- This is the pivot of a hand lever that locks a drone's folding arm. The lever swings about 110° each time.
- Along the pivot, from the lever's outer face: lever cheek 0 to 5 mm, fork ear 5.6 to 12.7, free space for a spring, ear 21.3 to 28.4, cheek 29 to 34.
- All four holes are reamed to 6 mm, in line.
- On the far side come a 1.6 mm washer and an M6 lock nut 7 mm high. The lever must turn freely, and the nut must stay where it is set.
- Load: 3.5 kN across the pivot at peak thrust, shared by the two cheeks, with vibration.
- Outdoors, with spray and washing.
- Needed: 12,000 a year.

Threads must stay out of the bearings, because they would wear the aluminium holes. A stock bolt rarely has the right plain length, so this one is made for the stack: cold headed and rolled from 23MnB4, hardened to class 10.9, and ground on the shank.

The shank is 5.95 mm, for 0.05 mm play. At 33 mm long it runs through both ears and nearly 4 mm into the far cheek. Each shear plane takes 1.75 kN on 27.8 mm², or 63 MPa.

The thread starts 34.8 mm from the head, just before the nut, which can therefore pull the stack up to the little play that the lever needs. At 44.5 mm under the head the end stands nearly 2 mm out of the nut, so its locking ring is fully engaged. The head is a 10 mm hexagon, 4 mm high. Zinc protects the steel.

The part in build123d (millimetres):

```python
"""Lever bolt."""

from collections import namedtuple
from math import radians, tan
from build123d import *

def tand(angle):
    return tan(radians(angle))


Z = Vector(0, 0, 1)
Bolt = namedtuple("Bolt", "d pitch shank length flats head")  # heads as ISO 4014; plain through every bearing
LEVER_BOLT = Bolt(6, 1, 33, 44.5, 10, 4)
BOLT_PLAY = 0.05
RUN_OUT = 1.8


def anticlockwise(points):
    rows = [(*tuple(p), 0)[:3] for p in points]
    return rows if sum(a[0] * b[1] - a[1] * b[0] for a, b in zip(rows, rows[1:] + rows[:1])) > 0 else rows[::-1]


def outline(points, inset=0):
    """The sketch of a polygon, set in all round by inset; a third number rounds that corner."""
    rows, corners, edges = anticlockwise(points), [], []
    for before, (x, y, r), after in zip(rows[-1:] + rows, rows, rows[1:] + rows[:1]):
        a, b = (Vector(x, y) - Vector(before[:2])).normalized(), (Vector(after[:2]) - Vector(x, y)).normalized()
        at, bend = Vector(x, y) + Z.cross(a + b) * (inset / (1 + a.dot(b))), 1 if a.cross(b).Z > 0 else -1
        reach = r and max(r - bend * inset, 0.2) * tand(a.get_angle(b) / 2)
        corners.append((at - a * reach, a, at + b * reach))
    for (start, tangent, end), (following, _, _) in zip(corners, corners[1:] + corners[:1]):
        if start != end:
            edges.append(Edge.make_tangent_arc(start, tangent, end))
        edges.append(Edge.make_line(end, following))
    return Face(Wire(edges))


def turned(profile, at=Plane.XY):
    """A profile of (radius, height) revolved about the plane's normal."""
    with BuildPart() as part:
        revolve(Plane.XZ * outline(profile), Axis.Z)
    return at.location * part.part


bolt = LEVER_BOLT

r, shank, blank = bolt.d / 2, (bolt.d - BOLT_PLAY) / 2, (bolt.d - 0.65 * bolt.pitch) / 2
with BuildPart() as part:
    with BuildSketch():
        RegularPolygon(bolt.flats / 2, 6, major_radius=False)
    extrude(amount=bolt.head)
    add(turned([(0, -bolt.length), (r - 0.6 * bolt.pitch, -bolt.length), (r, 0.6 * bolt.pitch - bolt.length), (r, -bolt.shank - RUN_OUT),
                (blank, -bolt.shank - RUN_OUT), (blank, -bolt.shank - 1), (shank, -bolt.shank - 0.2), (shank, 0), (0, 0)]))

result = part.part
```
